A limit switch shows its state by a small LED behind its metal cover. This part lets the light out, keeps water out at 0.1 bar, and holds the lamp's circuit board, insulated from the cover at 115 V.

Datum: the cover's inner face, midway between its two windows, z outwards. The windows are slots 12 x 7.2, long in y, at x = ±8.75, through a wall 2.0 thick. Behind them is a flat recess with room for a plate 32 x 30, its corners rounded at least 3, and 1.7 deep.

The board is 1.6 thick. Its outer face must lie at z = -6.4, and it has 2.4 mm holes at (0, ±10.8) for 2.2 x 6.5 tapping screws. Light contact springs press it toward the cover. The light should be visible from the side too. Temperature -5 to +70 C; 200,000 a year.

One clear moulding does all three jobs. Polycarbonate is tough, clear and available in a flame-retardant grade, which I want next to live parts.

A plate 29.7 x 27.6 x 1.2 lies behind the cover and insulates the board from it. A rim 0.2 high round its edge sets the thickness of an elastic polyurethane bond, which seals both windows at once and lets plastic and metal expand differently. The contact springs press the plate home.

Two ovals, 11.7 x 6.9, fill the windows with 0.15 mm all round and stand 0.5 proud, so light also leaves sideways; three small ribs on each spread it. They are hollowed from behind to walls of 1.3 to 1.6, near the plate's 1.2, so they don't sink.

Two posts 5 long reach from the plate to the board's face. Their 1.75 holes are 5.4 deep for the 4.9 mm of screw that passes the board.

The model, in CadQuery:

```python
"""Lens. Bedded in elastic polyurethane adhesive; its plate insulates the board from the cover, and the lamp springs press it home.
Here z = 0 is the plate's outer face, 0.2 behind the cover's inner face, which the rim touches."""

import cadquery as cq

WALL = 2.2
WINDOW_PITCH, WINDOW_L, WINDOW_W = 17.5, 12, 7.2
BOND = 0.2
LENS_T = 1.2
POST = 5
BOARD_SCREW_Y = 10.8

length, width, height = WINDOW_PITCH + WINDOW_W + 5, 2 * BOARD_SCREW_Y + 6, BOND + WALL + 0.3
windows = [(-WINDOW_PITCH / 2, 0), (WINDOW_PITCH / 2, 0)]

lens = (
    cq.Workplane("XY", origin=(0, 0, -LENS_T))
    .rect(length, width)
    .extrude(LENS_T + BOND)
    .edges("|Z")
    .fillet(3)
)
# a rim keeps the bond line
recess = cq.Workplane("XY").rect(length - 2, width - 2).extrude(BOND + 1).edges("|Z").fillet(2)
lens = lens.cut(recess)

lenses = (
    cq.Workplane("XY")
    .pushPoints(windows)
    .slot2D(WINDOW_L - 0.3, WINDOW_W - 0.3, 90)
    .extrude(height)
)
lens = lens.union(lenses).faces(">Z").edges().fillet(1.2)

# ribs spread the light
ribs = (
    cq.Workplane("XY", origin=(0, 0, height))
    .pushPoints([(x + dx, y) for x, y in windows for dx in (-1.5, 0, 1.5)])
    .slot2D(7.4, 1.2, 90)
    .extrude(0.35, taper=45)
)
lens = lens.union(ribs)

hollows = (
    cq.Workplane("XY", origin=(0, 0, -LENS_T))
    .pushPoints(windows)
    .slot2D(WINDOW_L - 2.8, WINDOW_W - 2.8, 90)
    .extrude(height - 0.1, taper=8)
)
lens = lens.cut(hollows)

# board posts
post = (
    cq.Workplane("XZ", origin=(0, BOARD_SCREW_Y, -LENS_T - POST))
    .polyline([(0, 0), (2.3, 0), (2.45, POST), (0, POST)])
    .close()
    .revolve()
)
pilot_holes = (
    cq.Workplane("XY", origin=(0, 0, -LENS_T - POST))
    .pushPoints([(0, -BOARD_SCREW_Y), (0, BOARD_SCREW_Y)])
    .circle(1.75 / 2)
    .extrude(5.4)
)
lens = lens.union(post).union(post.mirror("XZ")).cut(pilot_holes)

result = lens
```
